We need the front flange of an 8:1 helical gear case, which plugs the case onto a worm box. Datum: wheel shaft axis and front face, z toward the motor, y up.

- Worm box: 120 mm face, 80 mm recess 3.5 mm deep, four M6 bolts on 100 mm at 45 degrees, reaching z 7.9. It covers the whole front.
- Gear case: joint at z 8, with a gasket. Six M5 cap screws from the front at (±42.5, 15), (±43, -29), (±22, -47); two 4 mm dowels at (±33, -27), placed from the bearing seat to 0.02 mm.
- Wheel shaft: 42 x 12 mm bearing at z 8.5 to 20.5, 35 x 7 mm seal before it.
- Pinion, 40 mm below: 26 x 9 mm bearing at z 11.5 to 20.5, behind a 0.5 mm shim.
- Free room round these bearings: 51 and 32 mm across, with straight sides between, to z 23.5.

At worst the gear teeth push on each other with about 800 N. There is oil inside and hose water outside. We need 20,000 a year.

This part closes the case, holds the front bearings of both shafts and centres the pre-stage on the worm box. At 20,000 a year I die-cast it in A380 and machine the faces, seats and holes.

The plate is 8 mm thick, which gives the M6 bolts their full 7.9 mm of thread. Cored recesses in its front leave 4.5 mm of wall, so the plate is no thick lump beside the thinner bosses. The spigot is 3 mm high in a 3.5 mm recess, so the flange faces meet first.

Two bosses, 50 and 31 mm across at the plate, carry the bearings, and a 15 mm wide rib joins them. Both seats and the dowel holes are machined in one set-up, because the dowels line these seats up with those in the case.

The worm box covers the front, so the 5 mm screw heads sit in counterbores 5.2 mm deep. That leaves 2.8 mm of metal under each head.

The model, in CadQuery:

```python
"""Output flange."""

from math import atan, cos, degrees, radians, sin, sqrt, tan
import cadquery as cq


def ring(circle, count, start=0):
    """Places evenly spaced on a circle of that diameter."""
    return [(circle / 2 * cos(a), circle / 2 * sin(a)) for a in (radians(start + k * 360 / count) for k in range(count))]


def both_sides(*places):
    return [(side * x, y) for x, y in places for side in (1, -1)]


STOCK = 0.5  # on a cast face
SHIM = 0.5  # picked at assembly, to leave its shaft 0.05 to 0.1 of end float
CLEAR = {5: 5.5}
COUNTERBORE = {5: 9.5}
BORE_LEAD = (0.8, 0.8 / tan(radians(30)))
BEARINGS = {6004: (20, 42, 12), 637: (7, 26, 9)}
FLANGE_D = 120
FLANGE_SPIGOT = 80
FLANGE_BOLTS = ring(100, 4, 45)
OFFSET = 40
PLATE = 8
PINION_AT = (0, -OFFSET)
CASE_SCREWS, DOWELS = both_sides((42.5, 15), (43, -29), (22, -47)), both_sides((33, -27))
CASE_HEADS = 5.2
DOWEL = 4
PLATE_BOSS, PLATE_SEAL, PLATE_HUB, NOSE_HUB = 20.5, 35, 50, 31
NOSE_SEAT = PLATE_BOSS - BEARINGS[637][2] - SHIM


def lean(depth, inside=False):
    """How far a die-cast wall leans over its depth."""
    return sqrt(abs(depth)) / (5.8 if inside else 10)


def draft(depth, inside=False):
    return degrees(atan(lean(depth, inside) / abs(depth)))


def turned(outline, place=(0, 0)):
    return cq.Workplane("XZ", origin=(*place, 0)).polyline(outline).close().revolve(360, (0, 0, 0), (0, 1, 0))


def bent_slot(circle, width, angle, middle, z):
    """Outline of a slot along a circle, centred on the direction middle."""
    def on(r, a):
        return (r * cos(radians(a)), r * sin(radians(a)))

    outer, inner = (circle + width) / 2, (circle - width) / 2
    a, b = middle - angle / 2, middle + angle / 2
    return (
        cq.Workplane("XY", origin=(0, 0, z))
        .moveTo(*on(outer, a))
        .threePointArc(on(outer, middle), on(outer, b))
        .tangentArcPoint(on(inner, b), relative=False)
        .threePointArc(on(inner, middle), on(inner, a))
        .tangentArcPoint(on(outer, a), relative=False)
        .close()
    )


def keyhole(grow, z):
    """The outline round both bearing bosses of the output flange."""
    big, small = PLATE_HUB / 2 + grow, NOSE_HUB / 2 + grow
    s = (big - small) / OFFSET
    c = sqrt(1 - s * s)
    return (
        cq.Workplane("XY", origin=(0, 0, z))
        .moveTo(big * c, -big * s)
        .threePointArc((0, big), (-big * c, -big * s))
        .lineTo(-small * c, -OFFSET - small * s)
        .threePointArc((0, -OFFSET - small), (small * c, -OFFSET - small * s))
        .close()
    )


def rim(z):
    """Radius of the cast rim at height z."""
    depth = PLATE + 2 * STOCK
    return (FLANGE_D - 0.6) / 2 + lean(depth) * (PLATE + STOCK - z) / depth


# IEC 80 B14 face
spigot = FLANGE_SPIGOT / 2
plate = turned([(0, -3), (spigot - 0.5, -3), (spigot, -2.5), (spigot, 0), (rim(0), 0), (rim(PLATE), PLATE), (0, PLATE)])

bosses = (
    cq.Sketch()
    .circle(PLATE_HUB / 2)
    .push([PINION_AT])
    .circle(NOSE_HUB / 2)
    .reset()
    .push([(0, -OFFSET / 2)])
    .rect(15, OFFSET)
    .reset()
    .clean()
)
boss_depth = PLATE_BOSS + STOCK - PLATE
part = plate.union(keyhole(0.5, PLATE).extrude(STOCK)).union(
    cq.Workplane("XY", origin=(0, 0, PLATE)).placeSketch(bosses).extrude(PLATE_BOSS - PLATE, taper=draft(boss_depth))
)

# cast pockets in the front
part = part.cut(turned([(22, -3 - STOCK), (23, 3.5), (35.5, 3.5), (36.5, -3 - STOCK)]))
part = part.cut(bent_slot(96, 9, 22, -90, -STOCK).extrude(3.5 + STOCK, taper=draft(3.5 + STOCK, True)))

# output bearing and seal
seal, bearing = PLATE_SEAL / 2, BEARINGS[6004][1] / 2
seat = PLATE_BOSS - BEARINGS[6004][2]
part = part.cut(turned([
    (0, -3), (seal + BORE_LEAD[0], -3), (seal, -3 + BORE_LEAD[1]), (seal, seat),
    (bearing, seat), (bearing, PLATE_BOSS), (0, PLATE_BOSS),
]))

# pinion nose bearing, with a cast hole behind it
nose = BEARINGS[637][1] / 2
floor_r = 10 - lean(boss_depth, True)
seat_r = floor_r + lean(boss_depth, True) * (NOSE_SEAT - PLATE) / boss_depth
part = part.cut(turned([
    (0, PLATE), (floor_r, PLATE), (seat_r, NOSE_SEAT),
    (nose, NOSE_SEAT), (nose, PLATE_BOSS), (0, PLATE_BOSS),
], PINION_AT))

result = (
    part.copyWorkplane(cq.Workplane("XY"))
    .pushPoints(FLANGE_BOLTS).circle(6 / 2).cutBlind(PLATE + 1)
    .pushPoints(DOWELS).circle(DOWEL / 2).cutBlind(PLATE + 1)
    .pushPoints(CASE_SCREWS).circle(CLEAR[5] / 2).cutBlind(PLATE + 1)
    .pushPoints(CASE_SCREWS).circle(COUNTERBORE[5] / 2).cutBlind(CASE_HEADS)
)
```
